This is the left edge member of a lift-up hood on a leaf container; 30 a year. Measure x forward from the container's front wall, y left from the centre, z from the ground.

The container's side wall is at y 250, its rim at z 818, its rear wall at x −1058. A foam seal, glued under the member, is squeezed to 6 mm on the rim. Beside the wall it needs 6 mm of play and must shield the seal from outside. A hinge arm is screwed to its outer face with M5 at x −155, −90 and −25, z 800. A latch catch takes M5 at x −1028 and −962, z 798 and 814. Cross members between the two sides end at y 232. At the rear a 6 mm plate must stand 10 mm behind the container. When the machine in front pitches forward, this plate catches the container's corner and pulls the member lengthwise. The raised hood puts 40 N on this side, about 450 mm behind the rear arm screw. Keep it light; the air is humid.

Two jobs meet along one edge: pressing on the seal and hanging down past the wall as a shield. An unequal angle does both, with a 30 mm flange on top and a 40 mm skirt outside. The flange's underside lies at z 824 and its inner edge at y 232, where the cross members butt against it. The skirt's inner face is at y 256, 6 mm from the wall.

6063-T6 is light, needs no paint in damp air and comes as extruded angle, so the piece is only sawn to 1,081 mm, drilled and tapped. That length runs from x 5 to 2 mm past the back of the rear plate.

The raised hood stresses it little: 40 N × 450 mm on about 1,900 mm³ is roughly 10 MPa. Nor does the pull from the rear plate: even 1,000 N, about 12 mm inward of and below the centre of the 384 mm² section, makes less than 20 MPa. The 6 mm thickness serves the seven M5 threads, with more than seven turns each, so arm and catch need no nuts beside the container wall.

CAD program (FreeCAD, mm):

```python
"""Hood angle left."""

import FreeCAD as App
import Part
from FreeCAD import Vector

BIN_L = 1060
BIN_TOP = 818
CATCH_X = -995
CATCH_Z = 748
HOOD_HINGE = (150, 800)
HOOD_Z = BIN_TOP + 6
HOOD_ANGLE = (30, 40, 6)
HOOD_OVER = 5
HOOD_CORNER_T, PITCH_PLAY = 6, 10
HOOD_ARM_SCREWS = (-155, -90, -25)
SIDES = (-1, 1)


def rod(d, a, b):
    way = Vector(*b) - Vector(*a)
    return Part.makeCylinder(d / 2, way.Length, Vector(*a), way)


LATCH_HOOK = 38
CATCH_HOLES = [(x, s * 33) for x in (12, 28) for s in SIDES]
HOOD_END = -BIN_L - PITCH_PLAY - HOOD_CORNER_T
CATCH_SCREWS = [(CATCH_X + y, CATCH_Z + LATCH_HOOK + x) for x, y in CATCH_HOLES]


def hood_angle_section(s):
    wide, deep, t = HOOD_ANGLE
    return [(0, 0), (-s * wide, 0), (-s * wide, -t), (-s * t, -t), (-s * t, -deep), (0, -deep)]


def make_hood_angle(s):
    """Its outer top corner is the x axis here, and lies at y 262, z 830 on the machine; its skirt leaves the container 6 mm of play."""
    t = HOOD_ANGLE[2]
    points = [Vector(HOOD_END, y, z) for y, z in hood_angle_section(s)]
    section = Part.Face(Part.makePolygon(points + points[:1]))
    angle = section.extrude(Vector(HOOD_OVER - HOOD_END, 0, 0))
    for x, z in [(x, HOOD_HINGE[1]) for x in HOOD_ARM_SCREWS] + CATCH_SCREWS:
        angle = angle.cut(rod(5, (x, 0, z - HOOD_Z - t), (x, -s * t, z - HOOD_Z - t)))
    return angle


result = make_hood_angle(1)
Part.show(result)
```
